This shaft carries torque from a small pinion, through a hull wall, into a scrubbing roller. Take its inner end as zero. The roller's plastic bore holds it from 0 to 15 mm: 7.92 mm with a flat at 6.92 up to 4 mm, then opening evenly to 8.15 mm with a flat at 7.15 at the mouth. A DIN 6799 clip of size 6 keeps it in place, between 16.2 and 17 mm. An acetal bush of 8.24 mm bore supports it from 17.3 to 25.6 mm, lubricated only by pool water. The pinion has an 8.1 mm bore with a flat at 7.1, seats from 26 to 34 mm, and is held by an M3 screw in the shaft's end. If the roller jams, 0.76 N m passes and the teeth push with 68 N at 32 mm. Speed is 110 rpm. Order 40,000 a year.

Chlorinated water and a plain bush without seals call for stainless steel; this is 316 bar, 8 mm in diameter and 34 mm long, turned at both ends.

The weakest place is the clip's groove, 6 mm in diameter. A jam twists it with 0.76 N m, 18 MPa. The tooth force acts 10.5 mm beyond the bush's middle, so it bends the shaft with 0.71 N m at most, about 34 MPa at the groove. Both are low for 316.

Two flats, 7 mm across, carry the torque: 15 mm long in the soft plastic of the roller and 8 mm long in the pinion. They face the same way, so they can be milled in one setting. Between them the shaft stays round and runs in the bush. The outer end has an M3 thread 9 mm deep, with its drilled hole ending clear of the groove. Both ends are chamfered by 0.5 mm to enter their bores.

The model, in CadQuery:

```python
"""Brush shaft. z = 0 at its inner end."""

import cadquery as cq

PINION_Y = 151
SHAFT_END = 159
SHAFT_D, SHAFT_FLAT = 8, 7
BRUSH_SHAFT_Y = 125
BRUSH_FLAT = 15
CLIP_Y, CLIP_GROOVE = 141.2, (6, 0.8)  # for a DIN 6799 clip


length = SHAFT_END - BRUSH_SHAFT_Y
shaft = cq.Workplane("XY").circle(SHAFT_D / 2).extrude(length).faces("<Z or >Z").edges().chamfer(0.5)

for start, end in ((0, BRUSH_FLAT), (PINION_Y - BRUSH_SHAFT_Y, length)):
    flat = cq.Workplane("XY", origin=(SHAFT_FLAT - SHAFT_D / 2, 0, start)).box(
        6, 10, end - start, centered=(False, True, False)
    )
    shaft = shaft.cut(flat)

groove = (
    cq.Workplane("XY", origin=(0, 0, CLIP_Y - BRUSH_SHAFT_Y))
    .circle((SHAFT_D + 1) / 2)
    .circle(CLIP_GROOVE[0] / 2)
    .extrude(CLIP_GROOVE[1])
)
shaft = shaft.cut(groove)

thread = (
    cq.Workplane("XZ")
    .polyline([
        (0, length - 12.75),
        (1.25, length - 12),
        (1.25, length - 9),
        (1.5, length - 9),
        (1.5, length),
        (0, length),
    ])
    .close()
    .revolve(360, (0, 0), (0, 1))
)  # M3
shaft = shaft.cut(thread)

result = shaft
```
